- Holds a cable clamp beside a robot's turret, between two free loops of harness.
- Datum: the first of two M8 threaded bosses, at its top face. X is forward, Y inward (to the robot's left), Z up; sizes in mm.
- Second boss: X 53, Y 32, same height. Threads are 17 deep.
- The clamp sits on a vertical face at Y -58 that looks back toward the turret. Its two M6 screws go to (X 20, Z 102) and (X 74, Z 48) and reach 6 mm into the face.
- The harness, 47 mm thick in its sleeve, leaves at 45° upward and forward.
- Pull at the clamp: 200 N, square to its face.
- The sleeve may brush the bracket at every shoulder move. Spatter and dust.
- The deburring drum takes 300 mm.
- 400 a year.

The bosses are level and the clamp's face is upright, so one right-angle bend joins them. I cut the blank by laser from 6 mm mild steel and fold it at 8 mm inside radius; no tool is needed for 400 a year.

The M6 threads are cut straight into the sheet: its 6 mm match the screws' reach, and no nuts are needed on the far side. The two threads lie on a slope, so the clamp points the harness along its 45° path.

The upright is 124 mm wide at the bend. A 200 N pull at the clamp acts 72 mm above the middle of the foot's sheet: at worst 14,400 / 680 = 21 MPa, across the first screw hole. The top is cut away round the clamp's slope, and the foot's corners are trimmed round the two bosses.

The bracket fits the drum, so it is tumbled to take off the edges that the sleeve could meet, then painted.

CAD program (FreeCAD, mm):

```python
"""Turret bracket. Here x points outward, to the robot's right, y forward and z up; the brief's datum lies at (48, 125, 0)."""

import math
import FreeCAD as App
import Part
from FreeCAD import Vector

CLEAR = {3: 3.4, 4: 4.5, 5: 5.5, 6: 6.6, 8: 9, 10: 11, 12: 13.5, 16: 17.5}
CENTRE = (0, 0)


def polar(radius, angle, at=CENTRE):
    return at[0] + radius * math.cos(math.radians(angle)), at[1] + radius * math.sin(math.radians(angle))


def ring(radius, count, first=0, at=CENTRE):
    return [polar(radius, first + 360 * k / count, at) for k in range(count)]


BRACKET_HOLES, BRACKET_SEAT = [(125, -198), (178, -166)], 362
SADDLE_SPAN = 38
SHEET = 6
SHEET_BEND = 8
TURRET_CLAMP = (172, 437)
# each leg is a flat of a bent piece: corners, then holes or taps; x runs from the bend before it
TURRET_BRACKET = [
    ([(34, 108, 8), (98, 108), (98, 232), (50, 232, 20), (0, 196, 8), (0, 160, 8)],
     [(-150 - y, x, CLEAR[8]) for x, y in BRACKET_HOLES]),
    ([(0, 108), (77, 108, 20), (133, 172, 20), (109, 232, 12), (0, 232)],
     [(z - BRACKET_SEAT - SHEET - SHEET_BEND, x, 6) for x, z in ring(SADDLE_SPAN, 2, 135, TURRET_CLAMP)]),
]


def closed(bends):
    """The face inside a chain of corners (one point) and arcs (three), joined by lines."""
    edges = []
    for here, following in zip(bends, bends[1:] + bends[:1]):
        if len(here) == 3:
            edges.append(Part.Arc(*here).toShape())
        if (following[0] - here[-1]).Length > 1e-6:
            edges.append(Part.LineSegment(here[-1], following[0]).toShape())
    return Part.Face(Part.Wire(edges))


def outline(corners):
    """A polygon of (u, v) or (u, v, corner radius)."""
    points, bends = [Vector(c[0], c[1], 0) for c in corners], []
    for k, (here, corner) in enumerate(zip(points, corners)):
        if len(corner) < 3 or not corner[2]:
            bends.append([here])
            continue
        back, ahead = (points[k - 1] - here).normalize(), (points[(k + 1) % len(points)] - here).normalize()
        half = math.acos(back.dot(ahead)) / 2
        run, sag = corner[2] / math.tan(half), corner[2] / math.sin(half) - corner[2]
        bends.append([here + back * run, here + (back + ahead).normalize() * sag, here + ahead * run])
    return closed(bends)


def leg_length(corners):
    return max(corner[0] for corner in corners)


def leg_root(corners):
    """From where to where a leg hangs on the bend before it."""
    return sorted(corner[1] for corner in corners if corner[0] == 0)


def flat(corners, holes):
    leg = outline(corners).extrude(Vector(0, 0, SHEET))
    for x, y, d in holes:
        leg = leg.cut(Part.makeCylinder(d / 2, SHEET, Vector(x, y, 0)))
    return leg


def folded(sheet):
    """Extrudes each leg of a bent piece, and revolves the bend before it."""
    base, upright = sheet
    length, centre = leg_length(base[0]), SHEET_BEND + SHEET
    low, high = leg_root(upright[0])

    profile = Part.Face(Part.makePolygon([
        Vector(length, low, 0),
        Vector(length, high, 0),
        Vector(length, high, SHEET),
        Vector(length, low, SHEET),
        Vector(length, low, 0),
    ]))
    bend = profile.revolve(Vector(length, 0, centre), Vector(0, -1, 0), 90)

    place = App.Placement(Vector(length, 0, centre), App.Rotation(Vector(0, 1, 0), -90))
    place = place * App.Placement(Vector(0, 0, -centre), App.Rotation())
    wall = flat(*upright).transformed(place.toMatrix())

    return flat(*base).fuse([bend, wall]).removeSplitter()


result = folded(TURRET_BRACKET)
Part.show(result)
```
